Two legs of a drone's landing gear want to splay when it lands. This part joins them and holds them to two 12 mm rails.

Datum: midway between the rails, at their height, on the plane where the legs lie against the part. Depth runs from there toward the craft's middle.

- Rails at x = ±30.
- Each leg has a round seat at x = ±13, 7.1 mm across and 2.5 mm deep, with a 3.2 mm bolt hole. In a hard landing it presses down there with 541 N, a moment of 9.2 N m across the part.
- Each rail has a 2.7 mm cross hole at 5 mm depth, for a locking screw from outside.
- A 2 mm deck has its underside 11.5 mm above the rails' axes and its straight edge at 4.1 mm depth. The rails can slip in their rubber mounts, so stop them against that edge after 1 mm.
- Two thin aerial leads pass through the middle.

Quantity: 10,000 yearly.

The splaying moment of 9.2 N m sets the section. I mould a channel in PA6-GF30, 17 mm high, with a 3.5 mm web and a 2.5 mm flange along each edge, 7 mm deep. Its section modulus is about 265 mm³, so the stress is about 35 MPa.

Spigots 7 mm across stand 2.5 mm into the legs' seats. Less the bolt hole, each has 30 mm² to carry 541 N, which is 18 MPa in shear, so the bolt only has to clamp.

Hubs 10 mm deep surround the rails with 12.2 mm bores. A boss on the outer side of each takes an M2.5 insert at 5 mm depth, in line with the rail's cross hole.

A tab 16 mm wide rises above the channel and laps the deck's edge by 1.5 mm, with a 1 mm gap. The slot in the web, 11 × 6 mm, passes the aerial leads. The mould parts at the leg face, with a slide for each insert hole.

CAD program (CadQuery, mm):

```python
"""Cross member."""

import math
import cadquery as cq

PLATE_Z = 210
DRAFT, PIN_DRAFT = 1, 0.6
LEAD_IN = 0.4
M3_CLEAR = 3.2
INSERT_D, INSERT_L = 3.5, 4  # M2.5 heat-set insert, made for a 3.5 hole; its larger knurl melts into the wall
INSERT_SEAT = INSERT_L + 1  # room for the melt
LOBE_FOOT = (77.5, 19.5)
PLATE_EDGE = LOBE_FOOT[0] * math.cos(math.radians(30)) + LOBE_FOOT[1] / 2  # the deck's straight edge, from the craft's centre
RAIL_D = 12
RAIL_X = 30
RAIL_Z = 198.5
RAIL_SEAT = RAIL_D + 0.2  # bores of legs and cross members
LEG_Y, LEG_T = 85, 8
LEG_WEB = 3
HEAD_D = 19
TIE_X = 13
TIE_SPIGOT = 7
CROSS_T, CROSS_H, CROSS_HUB, CROSS_WINDOW = 3.5, 17, 10, (11, 6)
CROSS_FLANGE = (2.5, 7)  # thickness and depth of the rib along each edge
CROSS_Y = LEG_Y - LEG_T / 2
LOCK_SEAT, LOCK_BOSS = 10.3, 7.5  # a screw in each hub of a cross member reaches into a hole in the rail
STOP_W, STOP_GAP, STOP_LAP = 16, 1, 1.5  # a tab on each cross member stands before the plate's edge


def slope(angle):
    return math.tan(math.radians(angle))


def turned(profile):
    """A solid of revolution about z from (radius, z) points."""
    return cq.Workplane("XZ").polyline(profile).close().revolve(360, (0, 0), (0, 1))


def cored_bore(d, length):
    """A bore that two pins form, with a lead-in at each end; the pins meet at z = 0, where it is d across."""
    mouth = d / 2 + length / 2 * slope(PIN_DRAFT)
    half = [(mouth, length / 2 - LEAD_IN), (mouth + LEAD_IN, length / 2), (0, length / 2)]
    return turned([*((r, -z) for r, z in half[::-1]), (d / 2, 0), *half])


def lock_hole(side, beyond=1):
    """Spot face and insert hole in the side of one hub of a cross member."""
    seat = cq.Workplane("YZ", origin=(side * (RAIL_X + LOCK_SEAT), RAIL_Z, CROSS_HUB / 2))
    spot_face = seat.circle(LOCK_BOSS / 2 - 1).extrude(side * beyond)
    return spot_face.union(seat.circle(INSERT_D / 2).extrude(-side * INSERT_SEAT))


def make_cross_member():
    """z = 0 is the face that lies against the legs; y is the height above the ground, with the rails' axes at 198.5."""
    thick, deep = CROSS_FLANGE
    base = cq.Workplane("XY", origin=(0, RAIL_Z, 0))

    member = base.rect(2 * RAIL_X, CROSS_H).extrude(deep, taper=DRAFT)
    channel = (
        base.workplane(offset=CROSS_T)
        .rect(2 * RAIL_X, CROSS_H - 2 * thick)
        .extrude(deep, taper=-DRAFT)
    )
    member = member.cut(channel)

    # hubs, with bosses for the lock screws
    boss = cq.Sketch().rect(5.8, LOCK_BOSS).vertices().fillet(0.8).reset()
    hubs = (
        cq.Sketch()
        .push([(RAIL_X, 0), (-RAIL_X, 0)])
        .circle(HEAD_D / 2)
        .reset()
        .push([(side * (RAIL_X + LOCK_SEAT - 2.5), 0) for side in (1, -1)])
        .face(boss)
        .reset()
        .clean()
    )
    member = member.union(base.placeSketch(hubs).extrude(CROSS_HUB, taper=DRAFT))

    # stop tab
    stop_top = PLATE_Z + STOP_LAP - RAIL_Z
    stop_h = stop_top - CROSS_WINDOW[1] / 2
    stop = (
        cq.Sketch()
        .push([(0, stop_top - stop_h / 2)])
        .rect(STOP_W, stop_h)
        .reset()
        .vertices()
        .fillet(1)
        .reset()
    )
    member = member.union(
        base.placeSketch(stop).extrude(CROSS_Y - PLATE_EDGE - STOP_GAP, taper=DRAFT)
    )

    spigots = (
        base.pushPoints([(TIE_X, 0), (-TIE_X, 0)])
        .circle(TIE_SPIGOT / 2)
        .extrude(-(LEG_T - LEG_WEB) / 2, taper=DRAFT)
    )
    member = member.union(spigots)

    member = member.cut(base.slot2D(*CROSS_WINDOW).extrude(CROSS_T, taper=-DRAFT))

    rail_bore = cored_bore(RAIL_SEAT, 2 * CROSS_HUB)
    tie_bore = cored_bore(M3_CLEAR, 2 * CROSS_HUB)
    for side in (1, -1):
        member = (
            member.cut(rail_bore.translate((side * RAIL_X, RAIL_Z, 0)))
            .cut(tie_bore.translate((side * TIE_X, RAIL_Z, 0)))
            .cut(lock_hole(side))
        )
    return member


result = make_cross_member()
```
